Along each boom of a drone, thin square shells are threaded on a carbon tube of 16 mm diameter and meet end to end. This part sits astride each seam, centres both shells on the tube and joins them. The shells' bore is 29.2 mm square with 4.6 mm corner radii, and small stops in its corners let the part in by 7 mm from each side. Motor leads of 3.6 mm diameter and thin servo leads must pass between tube and shell. At the rearmost seam one neighbour is slid off for transport and on again; it has no stops and ends 1.5 mm short of the seam, so it takes 5.5 mm of the part. Loads are those of handling. Ten go into each aircraft, fifty a year, and all must be as light as possible.

The part has two fits and must be mostly air. It becomes a small wheel in ASA, 14 mm long, printed standing on end so that every wall is upright.

The hub is bored 16.2 mm and the rim is 29.0 mm square, which leaves 0.1 mm a side for glue at both. Hub and rim are 0.5 mm thick. Four spokes of 0.8 mm join them, upright and level, so that the widest spaces fall in the square's corners. Even beside a spoke there are 5.4 mm between hub and rim, and 5.0 mm at the drawn-in ends, enough for a 3.6 mm lead.

Thin shells catch easily on a square edge. Over the last 1.5 mm at each end the rim therefore draws in by 0.4 mm a side. This leads it into the bore and lets it meet the corner stops on a slope. The part is the same from both ends, so it cannot be fitted the wrong way round.

The part in CadQuery (millimetres):

```python
"""Boom former. Centres two shells on the core and joins them; its rim tapers at both ends to enter them. The leads pass between its spokes."""

import cadquery as cq

PLAY = 0.2  # printed bores and sockets over what is bonded in them
BOOM, BOOM_R, BOOM_WALL = 30, 5, 0.4  # square, with round corners
FORMER_LENGTH = 14
FORMER_RIM = 0.5
FORMER_LEAD = 0.4
FORMER_NOSE = 1.5
CORE_D = 16


def boom_section(y, wall=0, size=BOOM, radius=BOOM_R):
    side = size - 2 * wall
    section = cq.Sketch().rect(side, side).vertices().fillet(max(radius - wall, 0.1))
    return section.moved(cq.Location((0, 0, -y)))


wall, hub, half = BOOM_WALL + PLAY / 2, (CORE_D + PLAY) / 2, FORMER_LENGTH / 2


def rim(inset):
    steps = ((-half, FORMER_LEAD), (FORMER_NOSE - half, 0), (half - FORMER_NOSE, 0), (half, FORMER_LEAD))
    sections = [boom_section(y, wall + lead + inset) for y, lead in steps]
    return cq.Workplane("XZ").placeSketch(*sections).loft(ruled=True)


spokes = (
    cq.Workplane("XZ")
    .circle(hub + FORMER_RIM)
    .extrude(FORMER_LENGTH, both=True)
    .union(cq.Workplane("XZ").box(BOOM, 0.8, 2 * FORMER_LENGTH))
    .union(cq.Workplane("XZ").box(0.8, BOOM, 2 * FORMER_LENGTH))
    .cut(cq.Workplane("XZ").circle(hub).extrude(FORMER_LENGTH, both=True))
)
room = rim(FORMER_RIM).cut(spokes)
former = rim(0).cut(room)

result = former
```
